A ring of slit copper fingers forms the fixed contact in each pole of our 145 kV breaker. Its many edges would start a discharge when the breaker is open. Give it a cover that presents a smooth live surface to the moving contact.

Measured from the carrier's face, on which the finger ring sits:

- **Finger ring:** its rim is 150 mm across and 9 mm thick, with an M150 x 1.5 thread outside. The fingers are 113 mm across and end at 84 mm. They spread 0.5 mm each in use. Six M6 socket screws hold the ring to the carrier; their heads stand 6 mm proud of the rim and reach 146 mm across.
- **Moving contact:** 100 mm across, and it enters through the cover. In the open position its end stands at 180 mm. Keep at least 85 mm of gas between them.
- **Insulating tube around it all:** 168 mm bore.

The impulse test puts 650 kV on the pole. The cover carries no load current, but arc gas rushes past and it must not work loose. Quantity: 600 a year, one per pole.

Smoothness and roundness are what count here, so the part is turned from aluminium tube and polished. It screws over the finger ring's own rim until it seats on the carrier. That needs no screw heads, which would be new edges in the field. Locking compound keeps it tight in the gas blast.

- **Length 93 mm:** covers the fingers' ends at 84. It leaves 180 - 93 = 87 mm to the open contact, where 85 was asked.
- **Nose:** a 16 mm radius outside, because this corner faces the gap. The inner lip has 2 mm radii.
- **Mouth 110 mm:** gives the 100 mm contact 5 mm all round, yet hides the fingers' outer edges behind the lip.
- **Outside 164 mm:** leaves 2 mm to the insulating tube.
- **Bore 148.5 mm:** the thread's core size carried on, so the fingers have nearly 18 mm of room to spread. The heads of the ring's screws are the tighter fit, with 1.25 mm to the bore. A 4 mm undercut lets the threading tool run out.

CAD program (CadQuery, mm):

```python
"""Contact shield. Screws over the finger ring's rim, on locking compound, until it seats on the carrier.
z = 0 is the carrier's face, and the cover reaches from it toward -z, where the moving contact is."""

import cadquery as cq

RELIEF = 4
FINE_PITCH = 1.5
FINGER_RIM = 75
FINGER_FLANGE = 9
CONTACT_SHIELD_R = 82
FINGER_L = 84

r, core, relief, lip = FINGER_RIM, FINGER_RIM - FINE_PITCH / 2, -FINGER_FLANGE - RELIEF, -FINGER_L - 4
piece = (
    cq.Workplane("XZ")
    .moveTo(r, 0)
    .lineTo(CONTACT_SHIELD_R - 1, 0)
    .lineTo(CONTACT_SHIELD_R, -1)
    .lineTo(CONTACT_SHIELD_R, lip - 5 + 16)
    .tangentArcPoint((CONTACT_SHIELD_R - 16, lip - 5), relative=False)
    .lineTo(55 + 2, lip - 5)
    .tangentArcPoint((55, lip - 5 + 2), relative=False)
    .lineTo(55, lip - 2)
    .tangentArcPoint((55 + 2, lip), relative=False)
    .lineTo(core - 12, lip)
    .tangentArcPoint((core, lip + 12), relative=False)
    .lineTo(core, relief)
    .lineTo(r + 0.25, relief)
    .lineTo(r + 0.25, -FINGER_FLANGE)
    .lineTo(r, -FINGER_FLANGE)
    .close()
    .revolve(360, (0, 0, 0), (0, 1, 0))
)

result = piece
```
